Five small lamps on the front of a network card show its state to someone standing at the rack, which makes 15,000 a year. Each is pushed into a holder with a 2.98 mm bore, from 3 to 6 mm behind the front face and 5.1 mm above the board, and shines through a 4 mm hole in a 1.2 mm wall covered with 0.25 mm film. It runs at 2 V and 5 mA.

To be seen from the side, the lamp must come right through the wall. Its body is a polycarbonate cylinder of 3 mm diameter, a common bought size. That gives a light press in the 2.98 mm bore and 0.5 mm of room all round in the wall's hole, so a slightly misplaced board doesn't force it.

It runs from the bottom of the holder's bore, 6 mm back, to 0.5 mm in front of the steel. That leaves it 0.25 mm proud of the film: visible at an angle, yet too short to be knocked. The front edge is rounded by 0.6 mm, which helps it find the hole when the board slides forward.

The model, in CadQuery:

```python
"""LED."""

import cadquery as cq

LAMP_Z = 11.5
LAMP_D = 3
BOARD_T = 2.4
STANDOFF_H = 4
TOP = STANDOFF_H + BOARD_T


def rod(d, ys, x=0, z=0):
    """A cylinder along y."""
    return (
        cq.Workplane("XZ", origin=(x, max(ys), z))
        .circle(d / 2)
        .extrude(abs(ys[1] - ys[0]))
    )


lamp = rod(LAMP_D, (-0.5, 6), z=LAMP_Z - TOP).faces("<Y").edges().fillet(0.6)

result = lamp
```
